This rail lies across a roof frame and holds the lower edges of two solar collectors. Positions run from its middle and from its line of screws.

- It sits on four flat-topped channels, at ±200 and ±600 mm. At each, a 5/16 UNC screw goes down through the rail: 31.75 long, with a head 5.2 high and a washer 35 × 19 × 8 under it.
- The collectors lie uphill of it, undersides 5 to 7 mm above the channels, and push 500 N downhill in all.
- Four clamps, each with one 5/16 screw on the same line, sit on top at ±345 and ±798. They are made to suit the rail's height and hook over its downhill edge. Their nuts, on the same kind of washer, are fitted below the clamped wall.
- Wind lifts each clamp by up to 2.0 kN, about 25 mm uphill of the screws.
- Total width at most 2040 mm.
- Salt air; 2,000 a year.

The section does several jobs along its whole length, so I extrude it in 6061-T6, saw it to 1650 mm, drill it and anodise it.

It is a small channel that opens downhill, where screws, nuts and a spanner can enter. The mounting screw goes in upright and measures 31.75 + 5.2 = 36.95 mm with its head. The inside is therefore 38 mm high; with two 4.5 mm flanges the rail stands 47 mm.

The 4 mm web stops the collectors. Beyond it a 3 mm ledge reaches 25 mm uphill, and its rib and upturned edge carry the collectors 6 mm above the channels.

The screws lie 11 mm from the downhill edge, about which the wind levers the rail. The flat inside each flange takes the 19 mm washer.

Nine 9 mm holes pass through both flanges, three of them spare; the two for the inner clamps pass through the upper flange only. The outer clamp holes lie 27 mm from the ends.

The part in OpenSCAD (millimetres):

```openscad
// Collector rail.

$fn = 96;
eps = 0.01;

CHANNEL_PITCH = 400;
CHANNEL_X = [for (i = [0:3]) (i - 1.5) * CHANNEL_PITCH];
OUTER_CLAMP_X = 798;
INNER_CLAMP_X = 345;
HOLE_D = 9;  // clearance for 5/16 UNC
RAIL_L = 1650;
WALL = 4;
EDGE_R = 0.5;
RAIL_H = 47;
RAIL_FLANGE = 4.5;
RAIL_FRONT = -11;
RAIL_BACK = 16;
RAIL_ROOT_R = 2;
RAIL_WEB = RAIL_BACK - WALL;
LEDGE_END = 41;
LEDGE_T = 3;
RIB_Y = 22;
RIB_W = 3;
RIB_H = 6;
SPARE_HOLE_X = [-270, 0, 270];
RAIL_THROUGH_X = concat([-OUTER_CLAMP_X, OUTER_CLAMP_X], SPARE_HOLE_X, CHANNEL_X);
RAIL_TOP_ONLY_X = [-INNER_CLAMP_X, INNER_CLAMP_X];

// [y, z, corner radius]
COLLECTOR_RAIL_SECTION = [
    // ledge, with its upturned edge
    [RAIL_FRONT, 0, EDGE_R], [LEDGE_END, 0, 4], [LEDGE_END, RIB_H, 1],
    [LEDGE_END - RIB_W, RIB_H, 1], [LEDGE_END - RIB_W, LEDGE_T, 1.5],
    // rib under the collector
    [RIB_Y + RIB_W, LEDGE_T, 1], [RIB_Y + RIB_W, RIB_H, 1], [RIB_Y, RIB_H, 1], [RIB_Y, LEDGE_T, 1],
    // web and flanges
    [RAIL_BACK, LEDGE_T, 1.5], [RAIL_BACK, RAIL_H, EDGE_R],
    [RAIL_FRONT, RAIL_H, EDGE_R], [RAIL_FRONT, RAIL_H - RAIL_FLANGE, EDGE_R],
    [RAIL_WEB, RAIL_H - RAIL_FLANGE, RAIL_ROOT_R], [RAIL_WEB, RAIL_FLANGE, RAIL_ROOT_R],
    [RAIL_FRONT, RAIL_FLANGE, EDGE_R]
];

function point(corner) = [corner[0], corner[1]];
function direction(from, to) = (to - from) / norm(to - from);

// Polygon of square corners, each rounded to its own radius
module rounded_polygon(corners) {
    n = len(corners);
    steps = $fn / 4;
    polygon([
        for (i = [0:n - 1])
            let (
                p = point(corners[i]),
                r = corners[i][2],
                u = direction(p, point(corners[(i + n - 1) % n])),
                v = direction(p, point(corners[(i + 1) % n])),
                centre = p + r * (u + v)
            )
            for (k = [0:steps])
                let (a = 90 * k / steps)
                centre - r * (v * cos(a) + u * sin(a))
    ]);
}

// Holes drilled down from the top of the rail
module holes(places, depth) {
    for (x = places)
        translate([x, 0, RAIL_H - depth - eps])
            cylinder(d = HOLE_D, h = depth + 2 * eps);
}

module rail() {
    difference() {
        rotate([90, 0, 90])
            linear_extrude(height = RAIL_L, center = true)
                rounded_polygon(COLLECTOR_RAIL_SECTION);
        holes(RAIL_THROUGH_X, RAIL_H);
        holes(RAIL_TOP_ONLY_X, RAIL_FLANGE);
    }
}

rail();
```
